The lower end of a press brake's ram is guided at each side by a gib, a steel block screwed to the ram's back that runs on a rail of the frame. This part sits between ram and gib and sets the punch over the middle of the die.
- Gib's foot: 115 mm wide and 180 mm high, flat, like the ram's back.
- Three M20 screws pass through into the ram, 32 mm from the foot's inner edge, one at mid-height and one 60 mm above and below it.
- The gap is nominally 3 mm. The fitter measures the true offset at assembly and corrects each side by itself.
- The gib is shifted sideways on its screws when it is set; this part should stay where it is.
- The joint is tightened hard and mustn't settle.
- Greasy surroundings, no sliding on this part.
- 40 pieces a year.

Only the thickness does the work here. The rail fixes the gib, so each tenth ground off the shim moves that end of the ram a tenth back toward the rail. Doing the two sides separately also squares the ram to the die.

The shim starts as 4 mm S235 sheet, so that it can end up thicker or thinner than 3. Steel holds on the grinder's magnetic chuck, which brass wouldn't, and one solid piece settles less under the screws than a stack of foils.

It covers the gib's whole foot, 115 × 180, so the screws press on a full face and can't tilt the gib. The three holes are 21 mm, half a millimetre clear round an M20 screw, so the shim stays put while the gib is shifted. They are closed, not open slots, so it can't drop out when the screws are only loosened.

Laser cutting gives outline and holes in one step and needs no tool, which suits 40 a year.

The part in CadQuery (millimetres):

```python
"""Gib shim."""

import cadquery as cq


def row(count, pitch, middle=0):
    """Evenly spaced places about a middle."""
    return [middle + pitch * (k - (count - 1) / 2) for k in range(count)]


SHIM_T = 3
GIB_H = 180
GIB_IN = 1630
GIB_OUT = 1745
GIB_SCREW_X = 1662
GIB_SCREWS = row(3, 60)

GIB_XS = [x - GIB_SCREW_X for x in (GIB_IN, GIB_OUT)]  # inner side, outer side


def guide_shim(xs):
    """Ground to suit"""
    return (
        cq.Workplane("XZ")
        .moveTo(sum(xs) / 2, 0)
        .rect(xs[1] - xs[0], GIB_H)
        .pushPoints([(0, z) for z in GIB_SCREWS])
        .circle(21 / 2)
        .extrude(-SHIM_T)
    )


def make_gib_shim():
    """Sets the punch over the die's centre."""
    return guide_shim(GIB_XS)


result = make_gib_shim()
```
